Beside a welding cell stands a free-standing button box on a square post. It must not fall over when somebody knocks it, and it can't be bolted down, because operators move it.

- The post is 55 mm square with a 4 mm wall, and is welded upright in the middle.
- Post and box weigh about 10 kg. The box is 250 x 410 mm, and its top is 850 mm above the floor.
- Buttons are pressed from above, anywhere on the box.
- A sideways push of 40 N at the top, in any direction, must not tip it.
- Six 4 mm leads come up from a floor duct into the post.
- People walk past: keep it low, and within 500 x 500 mm.
- 30 a year.

Weight at floor level is what keeps this stand upright, so the foot is a plain slab of S235, 350 x 440 x 12 mm, on four small pads. The slab weighs 0.35 x 0.44 x 0.012 x 7,850 = 14.5 kg, and the pads 4 x 0.04 x 0.04 x 0.008 x 7,850 = 0.4 kg.

With 10 kg above it, a push at 850 mm tips the stand over its nearer edge at 24.9 x 9.81 x 0.175 / 0.85 = 50 N. The brief asks for 40 N. The slab is also larger than the box on all four sides, so pressing a button can't tip it.

A folded sheet foot would be lighter, and would then need ballast. With its top 20 mm above the floor, the slab stays low for passers-by.

One 40 mm hole in the middle lets the leads into the post. It lies inside the tube's 47 mm bore, so the post stands on solid plate all round. The slab is laser cut and its outer edges are brushed.

Flat on the floor, the slab would crush the 4 mm leads as soon as the stand is shifted off the duct. So it stands on four pads of S235, 40 mm square and 8 mm thick, and the leads run out between them with 4 mm to spare. The pads lie under the corners, flush with the edges, so the stand keeps its full footing. Each is welded along its two inner sides.

The pads lift the slab by 8 mm. The post's designer is asked to make the post 8 mm shorter, so that the box's top stays at 850 mm.

Left sharp, as cut, the hole's two rims would chafe the leads whenever the stand is moved. Both are milled round to 2 mm before the post is welded on; at 44 mm across, the upper one still lies inside the tube's bore.

The part in build123d (millimetres):

```python
"""Stand foot."""

import math
from typing import NamedTuple
from build123d import *

UP, DOWN = Vector(0, 0, 1), Vector(0, 0, -1)
FRONT = Vector(1, 0, 0)
PITCH = {3: 0.5, 4: 0.7, 5: 0.8, 6: 1, 8: 1.25, 10: 1.5, 12: 1.75, 16: 2, 20: 2.5}
LEAD_IN = 0.5  # chamfer on seats and spigots
EDGE_BREAK = 0.25  # on cut edges that a hand meets
STAND_FOOT = (350, 440, 12)
FOOT_PAD = (40, 40, 8)  # under each corner: they keep the slab off the leads
RIM_ROUND = 2  # on both rims of the hole, where the leads rub


class Cut(NamedTuple):
    """Like features, cut square into a face whose outward normal is `way`."""
    kind: str  # drilled, tapped, reamed, bored or faced
    spots: list
    way: Vector
    d: float  # a faced seat may be (length, width)
    depth: float
    through: bool = True
    head: float = 0  # counterbore
    sink: float = 0
    above: float = 0  # what stands over the face is taken off up to here
    cored: float = 0  # the opening that is there before
    fine: float = 0  # the pitch of a fine thread


def plane(spot, way=UP):
    way = Vector(way).normalized()
    across = UP if abs(way.X) > 0.8 else FRONT
    return Plane(spot, x_dir=across - way * across.dot(way), z_dir=way)


def at(spot, way=UP, turn=0):
    return plane(spot, way).location * Rot(0, 0, turn)


def drilled(spots, way, d, depth, through=True):
    return Cut("drilled", [Vector(s) for s in spots], Vector(way), d, depth, through)


def pitch_of(cut):
    return cut.fine or PITCH[cut.d]


def tap_drill(cut):
    return round(cut.d - pitch_of(cut) + 0.01, 1)


SEAT_CORNER = 10.5  # a milled seat's corner radius
REAM_STOCK, REAM_SHORT = 0.2, 0.6  # what a reamer takes on the diameter, and how far it stops short of the drill's cone


def cutter(cut):
    """The room that one feature takes, under z = 0."""
    r, point = (0, 0) if isinstance(cut.d, tuple) else (cut.d / 2, math.tan(math.radians(31)))
    if not r:
        with BuildPart() as room:
            with BuildSketch():
                RectangleRounded(*cut.d, SEAT_CORNER)
            extrude(amount=cut.above)
        return room.part
    if cut.kind == "faced":
        wall = [(r, cut.above), (r, 0), (0, 0)]
    elif cut.kind == "bored":
        wall = [(r + LEAD_IN, 0), (r, -LEAD_IN), (r, -cut.depth), (0, -cut.depth)]
    elif cut.kind in ("tapped", "reamed") and not cut.through:
        core, floor = (tap_drill(cut) / 2, -cut.depth - 3 * pitch_of(cut)) if cut.kind == "tapped" else (r - REAM_STOCK / 2, -cut.depth - REAM_SHORT)
        wall = [(r, 0), (r, -cut.depth), (core, -cut.depth), (core, floor), (0, floor - core * point)]
    else:
        mouth = [(cut.head / 2, cut.above), (cut.head / 2, -cut.sink), (r, -cut.sink)] if cut.head else [(r, 0)]
        wall = [*mouth, (r, -cut.depth), (0, -cut.depth - r * point * (not cut.through))]
    with BuildPart() as room:
        with BuildSketch(Plane.XZ):
            Polygon((0, wall[0][1]), *wall, align=None)
        revolve()
    return room.part


def machine(*cuts):
    """Takes the features out of the piece that is being built."""
    for cut in cuts:
        room = cutter(cut)
        with Locations(*[at(spot, cut.way) for spot in cut.spots]):
            add(room, mode=Mode.SUBTRACT)


def plate(length, width, t, *cuts, corner=0):
    """A flat piece on z = 0, with its holes."""
    with BuildPart() as body:
        with BuildSketch():
            RectangleRounded(length, width, corner) if corner else Rectangle(length, width)
        extrude(amount=t)
        machine(*cuts)
    return body.part


def stand_foot_blank():
    return plate(*STAND_FOOT, drilled([(0, 0, 0)], DOWN, 40, STAND_FOOT[2]))


blank = stand_foot_blank()
above = -math.inf
shortest = 0

with BuildPart() as body:
    add(blank)
    normals = {}
    for face in body.faces():
        for edge in face.edges():
            normals.setdefault(edge, []).append(face.normal_at(edge @ 0.5))
    sharp = [edge for edge, sides in normals.items() if not edge.is_closed and sides[0].dot(sides[-1]) < 0.5]
    chamfer([edge for edge in sharp if edge.center().Z > above and edge.length > shortest], EDGE_BREAK)
    fillet(body.edges().filter_by(GeomType.CIRCLE), RIM_ROUND)
    # The pads are welded on under z = 0, flush with the slab's edges
    with GridLocations(STAND_FOOT[0] - FOOT_PAD[0], STAND_FOOT[1] - FOOT_PAD[1], 2, 2):
        Box(*FOOT_PAD, align=(Align.CENTER, Align.CENTER, Align.MAX))
    chamfer(body.edges().group_by(Axis.Z)[0], EDGE_BREAK)

result = body.part
```
